In a pipette's volume counter, four number wheels turn on this hollow shaft, while the shaft itself carries the dial's rotation to a drive gear.

Measured up from its lower end:

- It stands in a 5.1 mm bearing hole, 1.8 mm deep, with a 3.7 mm passage below.
- The wheels occupy 1.8 to 25.35 mm. Their bores are 5.08 mm at the narrowest, and they turn at up to five times the dial's speed. They go on over the shaft's upper end, before the gear.
- The drive gear is plastic, with a 4.92 mm bore from 25.5 to 27.5 mm and a shoulder above. It must not slip.
- The plunger rod, a hexagon 3 mm across flats, slides through and has to drive the shaft at every point of its stroke. At rest its lower end is 17.2 mm up at the 200 µL setting, and never above 17.6 mm; it moves down from there.

If someone twists a locked dial, 0.3 N·m passes from rod to gear. There is steam at 121 °C and no regular oiling. Yearly need: 60,000.

Wheels run on the outside and a rod slides inside, so the shaft is a thin, straight tube with one driving section.

It is made from ground 5 mm bar in 303 stainless. The ground surface serves as the wheels' bearing as it comes, with 0.08 mm of play. The steel drills and broaches easily and resists steam.

The hexagon takes only the top 6 mm, from 21.5 to 27.5 mm, and is 3.03 mm across flats. At rest the rod's end is no higher than 17.6 mm, so it always fills this length. At the bottom of the shaft a hexagon would lose the rod at rest. The remaining bore is 3.7 mm, which clears the rod's 3.46 mm corners.

The gear is pressed on the last 2 mm, which are knurled against slipping: a plain seat would hold by friction alone, and that fades as the plastic creeps in the steam. The knurl has 31 straight grooves, 0.2 mm deep. Its crests keep the bar's 5 mm, and so reach 0.04 mm into the wall of the gear's bore. It must be cut, not rolled, with crests of 5.05 mm at most: rolling would raise them to about 5.2 mm, and the wheels' 5.08 mm bores have to pass over it. It sits directly round the hexagon, so the torque doesn't travel along the tube. There 0.3 N·m gives about 24 MPa of shear, taking the hexagon as a 3.5 mm hole and the outside as 4.6 mm, at the bottom of the grooves. Both ends have 0.15 mm chamfers.

CAD program (build123d, mm):

```python
"""Arbor. The wheels turn on it, the rod slides in its hexagon, and the drive gear is pressed on its knurled end."""

from build123d import *

HEX_AF, HEX_L, PASS_D = 3.03, 6, 3.7  # the broached hexagon's width and length, and the drilled bore below it
ARBOR_D, ARBOR_Z, KNURL_L = 5, 150.3, 2
KNURLS, KNURL_DEEP = 31, 0.2  # cut, not rolled: the wheels pass over the crests, which may reach 5.05 at most
DRIVE_Z = 175.8


def turned(*outline, mode=Mode.ADD):
    """Revolves an outline of (radius, height) corners about Z."""
    with BuildSketch(Plane.XZ) as section:
        Polygon(*outline, align=None)
    revolve(section.sketch, Axis.Z, mode=mode)


def hexagon(af, z0, z1, mode=Mode.ADD, taper=0):
    with BuildSketch(Plane.XY.offset(z0)) as section:
        RegularPolygon(af / 2, 6, major_radius=False)
    extrude(section.sketch, z1 - z0, taper=taper, mode=mode)


r, top = ARBOR_D / 2, DRIVE_Z + KNURL_L - ARBOR_Z
with BuildPart() as arbor:
    turned((PASS_D / 2, 0), (r - 0.15, 0), (r, 0.15), (r, top - 0.15), (r - 0.15, top), (0, top), (0, top - HEX_L + 0.3 * PASS_D),
           (PASS_D / 2, top - HEX_L))
    hexagon(HEX_AF, top - HEX_L, top, Mode.SUBTRACT)
    with BuildSketch(Plane.XY.offset(top - KNURL_L)), PolarLocations(r, KNURLS):  # V grooves of 90 degrees
        Polygon((-KNURL_DEEP, 0), (0.05, -KNURL_DEEP - 0.05), (0.05, KNURL_DEEP + 0.05), align=None)
    extrude(amount=KNURL_L, mode=Mode.SUBTRACT)

result = arbor.part
```
